The last intermediate gear of a steering servo runs in grease on a fixed 1.5 mm pin, and a hand forcing the steering puts 84 N on its output teeth and 32 N on its input teeth. Heights start at its lower end, which rests on another gear: on one side, 11 mm away, it turns a 32-tooth acetal wheel (module 0.5, 25°, shift -0.05) at -0.3 to 5.7 mm by 2.67:1, and that wheel's 6.8 mm shaft rises past it; on the opposite side, 9 mm away, a 10-tooth acetal pinion (module 0.4, 25°, shift +0.35) drives it 3.5:1 at 5.7 to 9.4 mm. The housing's roof is at 9.9 mm, but a boss round the pin, 3.6 mm across at its end, comes down to 8.7 mm. Make 200,000 a year.

84 N on a 12-tooth pinion is the hardest tooth load here, so this gear gets 30% glass-filled nylon. Both its mates are acetal. Being the stronger material, it gives up tooth thickness to them: its wheel teeth are thinned by 0.22 modules.

The pinion is at the bottom, 6.2 mm long, and covers the driven wheel's teeth from its own lower end up. The 35-tooth wheel sits on top, 3.2 mm thick and 0.5 mm above the driven wheel. At 14.5 mm across, it passes the 6.8 mm shaft by 0.3 mm.

A solid wheel would shrink unevenly, so I core it from above to a 1.3 mm web. The recess also makes room for the roof's boss: the hub stops at 8.4 mm, which leaves 0.3 mm of float under it.

The bore has 0.04 mm of play on the pin. The three gates lie on the recess floor, where a stub does no harm.

CAD program (CadQuery, mm):

```python
"""Third gear."""

from math import acos, cos, pi, radians, sin, tan
import cadquery as cq


class Mesh:
    def __init__(self, module, pinion, wheel, pressure_angle, shift, pinion_thinning, wheel_thinning, pinion_addendum, wheel_addendum, clearance):
        self.module = module
        self.pinion, self.wheel = pinion, wheel
        self.pressure_angle = pressure_angle
        self.shift = shift
        self.pinion_thinning, self.wheel_thinning = pinion_thinning, wheel_thinning
        self.pinion_addendum, self.wheel_addendum = pinion_addendum, wheel_addendum
        self.clearance = clearance


LEAD_IN = 0.3
ROOT_R = 0.5
MESH_3 = Mesh(0.4, 10, 35, 25, 0.35, -0.08, 0.22, 0.9, 1, 0.25)
MESH_4 = Mesh(0.5, 12, 32, 25, 0.05, 0.08, 0.02, 1, 0.9, 0.25)
GEAR_GAP = 0.5
FIRST_Z, TRAIN_TOP = 20.7, 34.3
FIRST_FACE, SECOND_FACE, THIRD_FACE = 1.2, 2, 3.2
SECOND_Z = FIRST_Z + FIRST_FACE + GEAR_GAP
THIRD_Z = SECOND_Z + SECOND_FACE + GEAR_GAP
THIRD_HUB_TOP = 33.3  # sunk in the wheel, so that the roof's socket reaches down round the pin
WEB = 1.3
WEB_LEAN = 0.2
CENTRE_PIN_D = 1.5
GEAR_PLAY = 0.04
PIN_BOSS_FOOT = 4


def pinion_tip(mesh):
    return mesh.module * (mesh.pinion / 2 + mesh.pinion_addendum + mesh.shift)


def pinion_root(mesh):
    return mesh.module * (mesh.pinion / 2 - mesh.wheel_addendum - mesh.clearance + mesh.shift)


def wheel_tip(mesh):
    return mesh.module * (mesh.wheel / 2 + mesh.wheel_addendum - mesh.shift)


def wheel_root(mesh):
    return mesh.module * (mesh.wheel / 2 - mesh.pinion_addendum - mesh.clearance - mesh.shift)


def polar(radius, angle):
    return radius * cos(angle), radius * sin(angle)


def involute_gear(mesh, teeth, shift, thinning, root, tip):
    """Outline of a spur gear with a tooth on +X; each root is one full round, tangent to both flanks."""
    alpha = radians(mesh.pressure_angle)
    base = mesh.module * teeth / 2 * cos(alpha)

    def roll(radius):
        return acos(min(base / radius, 1))

    def half_tooth(radius):
        return (pi / 2 + 2 * shift * tan(alpha) - thinning) / teeth + tan(alpha) - alpha - tan(roll(radius)) + roll(radius)

    def round_bottom(radius):
        """The root radius of a round that touches the flanks at that radius."""
        half_gap = pi / teeth - half_tooth(radius)
        return radius * (cos(half_gap) - sin(half_gap) * tan(pi / 4 - (roll(radius) + half_gap) / 2))

    start = min((root + (tip - root) * n / 1000 for n in range(1000)), key=lambda radius: abs(round_bottom(radius) - root))
    radii = [start + (tip - start) * part for part in (0, 0.1, 0.3, 0.6, 1)]
    foot, pitch = half_tooth(start), 2 * pi / teeth
    outline = cq.Workplane("XY")
    for middle in (n * pitch for n in range(teeth)):
        rising = [polar(r, middle - half_tooth(r)) for r in radii]
        falling = [polar(r, middle + half_tooth(r)) for r in reversed(radii)]
        outline = (
            outline.spline(rising)
            .threePointArc(polar(tip, middle), falling[0])
            .spline(falling)
            .threePointArc(polar(root, middle + pitch / 2), polar(start, middle + pitch - foot))
        )
    return outline.close()


def pinion(mesh):
    return involute_gear(mesh, mesh.pinion, mesh.shift, mesh.pinion_thinning, pinion_root(mesh), pinion_tip(mesh))


def wheel(mesh):
    return involute_gear(mesh, mesh.wheel, -mesh.shift, mesh.wheel_thinning, wheel_root(mesh), wheel_tip(mesh))


bore, top = (CENTRE_PIN_D + GEAR_PLAY) / 2, TRAIN_TOP - THIRD_Z
gear = pinion(MESH_4).extrude(top - THIRD_FACE).rotate((0, 0, 0), (0, 0, 1), 180 / MESH_4.pinion)
gear = gear.union(wheel(MESH_3).extrude(THIRD_FACE).translate((0, 0, top - THIRD_FACE)))

# Cored from above to an even web between hub and rim; the gates lie on its floor
hub, rim, floor = PIN_BOSS_FOOT / 2, wheel_root(MESH_3) - WEB, top - THIRD_FACE + WEB
thrust = THIRD_HUB_TOP - THIRD_Z
recess = (
    cq.Workplane("XZ")
    .polyline([(0, top), (0, thrust), (hub, thrust), (hub + WEB_LEAN, floor), (rim - WEB_LEAN, floor), (rim, top)])
    .close()
    .revolve(360, (0, 0, 0), (0, 1, 0))
    .faces("<Z")
    .edges()
    .fillet(ROOT_R)
)
gear = gear.cut(recess)

gear = gear.faces("<Z").workplane(origin=(0, 0, 0)).cskHole(2 * bore, 2 * (bore + LEAD_IN), 90)

result = gear
```
